This rail ties the two front legs of a machine stand together near the floor and carries the front ends of two equipment trays. Take the middle of the rail as datum, x along it, y outward, z up.

The legs' faces are at x ± 715, and the rail is welded between them. Tray runners are welded on top of it at z 50. M5 screws come down through them at x ± 45 and ± 655, y 0, and reach 9 mm below that level. A front panel's flange lies under the rail at z −50, held by M5 screws from below at x −560, 0 and 560, y 20, reaching 8 mm in. The panel itself stands at y 86. Each tray weighs up to 40 kg, half of it on this rail. The stand is powder coated and lives indoors. Twelve a year.

Tray and panel levels fix the height at 100 mm, and the legs fix the length at 1430 mm. A square tube of 100 x 6 mm in S235, sawn to length, gives both faces at once and welds to the legs all round.

The trays put 400 N on it. Even if all of that hung at mid-span, the moment would be 143 Nm. On a section modulus of 62,300 mm³ that is about 2 MPa, so load doesn't choose the wall. The threads do: once the ends are welded shut, no nut can be placed inside. The M5 holes are therefore tapped through the 6 mm wall, which gives seven turns, and the screw ends stand free in the hollow. There are four on top and three below.

The part in CadQuery (millimetres):

```python
"""Lower front rail. Here y points inward, under the trays, so the panel's screws are at y -20."""

import cadquery as cq

LEG_X = 825
LEG = 220
TUBE, TUBE_WALL = 100, 6
TRAY_X = 350
SCREW_D = 5
PANEL_SCREW_PITCH = 560
PANEL_SCREW_Y = -20
TRAY_SCREW_PITCH = 610


def row(count, pitch, middle=0):
    return [middle + (k - (count - 1) / 2) * pitch for k in range(count)]


length = 2 * LEG_X - LEG

bore = (
    cq.Workplane("YZ")
    .rect(TUBE - 2 * TUBE_WALL, TUBE - 2 * TUBE_WALL)
    .extrude(length / 2, both=True)
    .edges("|X")
    .fillet(TUBE_WALL)
)
rail = (
    cq.Workplane("YZ")
    .rect(TUBE, TUBE)
    .extrude(length / 2, both=True)
    .edges("|X")
    .fillet(2 * TUBE_WALL)
    .cut(bore)
)

# Threads for the long panel, in the lower wall
panel_threads = (
    cq.Workplane("XY", origin=(0, 0, -TUBE / 2))
    .pushPoints([(x, PANEL_SCREW_Y) for x in row(3, PANEL_SCREW_PITCH)])
    .circle(SCREW_D / 2)
    .extrude(TUBE_WALL)
)

# Threads for the two trays, in the upper wall
tray_threads = (
    cq.Workplane("XY", origin=(0, 0, TUBE / 2))
    .pushPoints([(x, 0) for tray in (-TRAY_X, TRAY_X) for x in row(2, TRAY_SCREW_PITCH, tray)])
    .circle(SCREW_D / 2)
    .extrude(-TUBE_WALL)
)

result = rail.cut(panel_threads).cut(tray_threads)
```
